An infrared receiver in the nose of a floor robot looks for the charging station's beacon. It needs a pane in front of it that hides the inside and lets infrared through.

From the robot's vertical centre line, the pane's frame has a curved rear face of radius 159.2 mm. Its opening is about 46 mm wide and 17 mm high, centred 43 mm above the floor, and the frame itself is 58 × 24 mm. The pane goes in from behind. Frame and pane move back 4 mm with the bumper, so keep everything outside radius 152 mm to clear the receiver.

Furniture corners may knock on it with some 35 N. Quantity: 300,000 a year.

The pane has to survive knocks and pass infrared, so I choose polycarbonate with a dark tint that is clear to the beacon. It is moulded to the frame's curve, with an outer radius of 159.2 mm, so it lies against its seat without being bent.

It is 56 × 22 mm, 1 mm inside the frame all round. That leaves a bonding border of about 5 mm at the sides and 2.6 mm above and below.

A knock pushes the pane away from its seat, so the bond must hold it: 35 N on some 460 mm² is 0.08 MPa.

The thickness is an even 1.5 mm. The inner face then lies at radius 157.7, well clear of the receiver. The gate is on the top edge, outside the view.

The part in build123d (millimetres):

```python
"""Window."""

from math import radians, tan
from build123d import *

R = 165
DRAFT = 0.5
WINDOW_W, WINDOW_H, WINDOW_Z, PANE_R = 58, 24, 43, 159.2
FRONT = Plane.XZ  # sketches in x and z; its normal points forward


def polygon(points, radius=0, grow=0):
    """Corners may carry their own radius as a third number; grow moves every side outward."""
    with BuildSketch() as sketch:
        corners = [point[:2] for point in points]
        area = sum(a[0] * b[1] - a[1] * b[0] for a, b in zip(corners, corners[1:] + corners[:1]))
        Polygon(*(corners if area > 0 else corners[::-1]), align=None)
        if grow:
            offset(amount=grow, kind=Kind.INTERSECTION)
        for point in points:
            if (round_off := point[2] if len(point) > 2 else radius) > 0:
                fillet(sketch.vertices().sort_by_distance((*point[:2], 0))[0], round_off)
    return sketch.sketch


def rect(x0, x1, y0, y1, radius=0):
    return polygon([(x0, y0), (x1, y0), (x1, y1), (x0, y1)], radius)


def centred(width, height, radius=0, at=(0, 0)):
    return rect(at[0] - width / 2, at[0] + width / 2, at[1] - height / 2, at[1] + height / 2, radius)


def drafted(sketches, start, end, draft=DRAFT, on=Plane.XY):
    """Solids that stand on the sketches at start, and narrow by the draft toward end."""
    solids = []
    for sketch in sketches if isinstance(sketches, list) else [sketches]:
        for face in sketch.faces():
            face = face if face.normal_at().Z > 0 else -face
            height, rim = abs(end - start), face.edges()
            if draft and len(rim) == 1:
                solid = Solid.make_cone(rim[0].radius, rim[0].radius - height * tan(radians(draft)), height, Plane(rim[0].arc_center))
            else:
                solid = Solid.extrude_taper(face, (0, 0, height), draft) if draft else Solid.extrude(face, (0, 0, height))
            solid = solid if end > start else solid.mirror(Plane.XY)
            solids.append(solid.moved(on.location * Pos(Z=start)))
    return solids


def trim(sketch, start, end, draft=DRAFT, on=Plane.XY):
    add(drafted(sketch, start, end, draft, on), mode=Mode.INTERSECT)


def spun(profile, arc=360, towards=90):
    """The solid of a profile (radius, z) revolved about z, over an arc centred on a direction."""
    with BuildPart() as part:
        revolve(Plane.XZ * polygon(profile), Axis.Z, arc)
    return part.part.rotate(Axis.Z, towards - arc / 2)


low, high = WINDOW_Z - WINDOW_H / 2 + 1, WINDOW_Z + WINDOW_H / 2 - 1
with BuildPart() as part:
    add(spun([(PANE_R - 1.5, low), (PANE_R, low), (PANE_R, high), (PANE_R - 1.5, high)], 60, -90))
    trim(centred(WINDOW_W - 2, WINDOW_H, at=(0, WINDOW_Z)), R - 12, R + 1, 0, FRONT)

result = part.part
```
